- Job: carries the front bearings of two wheels on a wire-running robot, and comes off with the wheel drives for service.
- Datum: x = 0 at mid-length, y = 0 on the face toward the wire, z from the ground.
- Wheels: 6002 bearings (32 x 9) at x = ±130, z = 378, entering from y = 0. Their pulleys start at y = -13.
- Frame arms meet y = 0 at x = ±215, z 368 to 404: M5 threads at z = 376 and 396, 4 mm dowels at 386.
- Drive cheeks, 8 thick, meet the far face at x = ±191: M5 threads at z = 302, 345, 388.
- On top, z = 404: M4 screws at x = 184 and 203, y = -4.5; M5 studs at x = ±52, y = -5.
- Three 22 mm plugs pass at x = 0 and ±30, z = 383.
- The wire slides past y = 0; nothing may stand out.
- Load: 575 N upward per bearing. Snow, -40 °C.
- 100 a year.

Everything here meets a flat face or an edge, so I take 10 mm 6061-T6 plate, laser-cut. Bearing seats and dowel holes are then cut in one set-up, because they must line up with the bearings across the wire. The dowels stand in two separate arms, 430 mm apart: with two round holes of 4.01 mm, and so about 0.01 mm of play, an error of 0.1 mm between the arms would keep the plate from going on. So the hole at x = -215 is a slot 4.01 mm high and 5 mm long in x, which still holds the height; the round hole at x = 215 holds the plate lengthwise.

The 32.01 mm seats are 9 deep and leave a 1 mm lip with a 27 mm hole, which stops the outer ring and lets the shaft through. The plate ends 3 mm before the pulleys.

The beam runs from z = 348 to 404. Legs at both ends reach down to 293 for the lowest cheek screws. Those screws are countersunk from the wire's side, so the wire finds no heads.

One window of 84 x 26 mm passes all three plugs, which span 82. It leaves 8 mm of plate above it. Between the wheels the bending moment is 575 N x 85 mm = 49 N m; over the roughly 41 mm between the two strips that is about 1190 N, or 15 MPa in the upper one. The top edge takes the M4 and M5 threads, 10 deep.

CAD program (FreeCAD, mm):

```python
"""Front hanger."""

import FreeCAD as App
import Part
from FreeCAD import Vector

PY = Vector(0, 1, 0)
NY = Vector(0, -1, 0)
PZ = Vector(0, 0, 1)
SIDES = (1, -1)  # +x end, -x end
PITCH = {3: 0.5, 4: 0.7, 5: 0.8, 6: 1.0, 8: 1.25}  # ISO metric coarse
CLEAR = {3: 3.4, 4: 4.5, 5: 5.5, 6: 6.6}
SINK = {3: 6.72, 4: 8.96, 5: 11.2}  # ISO 10642 head
LEAD_IN = 0.4
N7 = 0.01
H7 = 0.01
BEARINGS = {"6002": (15, 32, 9), "6001": (12, 28, 8), "6901": (12, 24, 6), "608": (8, 22, 7), "708A": (8, 22, 7), "688": (8, 16, 5)}
SEATS = {name: round(outer - N7 if name in ("6001", "6901") else outer + H7, 2) for name, (_, outer, _) in BEARINGS.items()}
WIRE_TOP = 348  # height at which the wheels' treads rest on the wire
SLOT = 24  # half the width of the wire's slot
WHEEL_X = 130
TREAD_R = 30
WHEEL_Z = WIRE_TOP + TREAD_R
FRAME_X = 209
FRAME_T = 12
FRAME_OUT, FRAME_MID = FRAME_X + FRAME_T, FRAME_X + FRAME_T / 2
TOP_Z = 404
HANGER_T, HANGER_Z = 10, 348
HANGER_LEG_X, HANGER_LEG_Z = 180, 293
HARNESS_Z = 383
HANGER_WINDOW = (84, 26)  # the three plugs pass through it
ARM_BOLT_Z = (376, 396)
HANGER_DOWEL_D = 4
ARM_DOWEL_Z = sum(ARM_BOLT_Z) / 2
ARM_DOWEL_SLOT = 5  # length in x of the -x dowel's slot, which takes up the error between the two arms
BASE_BOLT_X = (184, 203)
BASE_BOLT_Y = 28.5
CHEEK_X, CHEEK_T = 187, 8
CHEEK_BOLT_Z = (302, 345, 388)
HANDLE_BOLT_X = 52


def drill(part, points, facing, d, depth):
    for p in points:
        part = part.cut(Part.makeCylinder(d / 2, depth, Vector(*p), facing * -1))
    return part


def tap(part, points, facing, d, depth):
    """A blind thread, drilled three pitches deeper."""
    part = drill(part, points, facing, d, depth)
    return drill(part, points, facing, d - PITCH[d], depth + 3 * PITCH[d])


def countersink(part, points, facing, d, mouth):
    for p in points:
        part = part.cut(Part.makeCone(mouth / 2, d / 2, (mouth - d) / 2, Vector(*p), facing * -1))
    return part


def fit_bore(part, points, facing, d, depth):
    """An H7 seat with its lead-in."""
    part = drill(part, points, facing, d, depth)
    return countersink(part, points, facing, d, d + 2 * LEAD_IN)


def round_corners(plate, radius):
    """Rounds the edges that run through the plate's thickness."""
    return plate.makeFillet(radius, [e for e in plate.Edges if e.BoundBox.YLength > HANGER_T / 2])


def slot_cutter(x, z, length, width):
    r = width / 2
    c = length / 2 - r
    a, b = Vector(x - c, 0, z + r), Vector(x + c, 0, z + r)
    p, q = Vector(x + c, 0, z - r), Vector(x - c, 0, z - r)
    outline = Part.Wire([
        Part.LineSegment(a, b).toShape(),
        Part.Arc(b, Vector(x + c + r, 0, z), p).toShape(),
        Part.LineSegment(p, q).toShape(),
        Part.Arc(q, Vector(x - c - r, 0, z), a).toShape(),
    ])
    return Part.Face(outline).extrude(NY * HANGER_T)


def hanger_features(part, side):
    """The bearing seats, and the M4 threads on top, of a hanger whose face at y = 0 looks at the wire."""
    _, outer, width = BEARINGS["6002"]
    axes = [(way * WHEEL_X, 0, WHEEL_Z) for way in SIDES]
    facing = Vector(0, -side, 0)
    part = fit_bore(part, axes, facing, SEATS["6002"], width)
    part = drill(part, axes, facing, outer - 5, HANGER_T)
    return tap(part, [(x, side * (BASE_BOLT_Y - SLOT), TOP_Z) for x in BASE_BOLT_X], PZ, 4, 10)


half = [(HANGER_LEG_X, HANGER_Z), (HANGER_LEG_X, HANGER_LEG_Z), (FRAME_X - 6, HANGER_LEG_Z), (FRAME_OUT, HANGER_Z), (FRAME_OUT, TOP_Z)]
points = [Vector(x, 0, z) for x, z in half + [(-x, z) for x, z in half[::-1]]]
outline = Part.makePolygon(points + points[:1])
hanger = round_corners(Part.Face(outline).extrude(NY * HANGER_T), 4)
hanger = hanger_features(hanger, -1)

width, height = HANGER_WINDOW
window = Part.makeBox(width, HANGER_T, height, Vector(-width / 2, -HANGER_T, HARNESS_Z - height / 2))
hanger = hanger.cut(round_corners(window, 8))
hanger = hanger.cut(slot_cutter(-FRAME_MID, ARM_DOWEL_Z, ARM_DOWEL_SLOT, HANGER_DOWEL_D + H7))
slot_rim = [
    e for e in hanger.Edges
    if abs(e.CenterOfMass.y) < 1e-4 and (e.CenterOfMass - Vector(-FRAME_MID, 0, ARM_DOWEL_Z)).Length < ARM_DOWEL_SLOT
]
hanger = hanger.makeChamfer(LEAD_IN, slot_rim)

hanger = fit_bore(hanger, [(FRAME_MID, 0, ARM_DOWEL_Z)], PY, HANGER_DOWEL_D + H7, HANGER_T)
hanger = drill(hanger, [(side * FRAME_MID, 0, z) for side in SIDES for z in ARM_BOLT_Z], PY, CLEAR[5], HANGER_T)
cheeks = [(side * (CHEEK_X + CHEEK_T / 2), 0, z) for side in SIDES for z in CHEEK_BOLT_Z]
hanger = drill(hanger, cheeks, PY, CLEAR[5], HANGER_T)
hanger = countersink(hanger, cheeks, PY, CLEAR[5], SINK[5])
hanger = tap(hanger, [(side * HANDLE_BOLT_X, -HANGER_T / 2, TOP_Z) for side in SIDES], PZ, 5, 10)

result = hanger
Part.show(result)
```
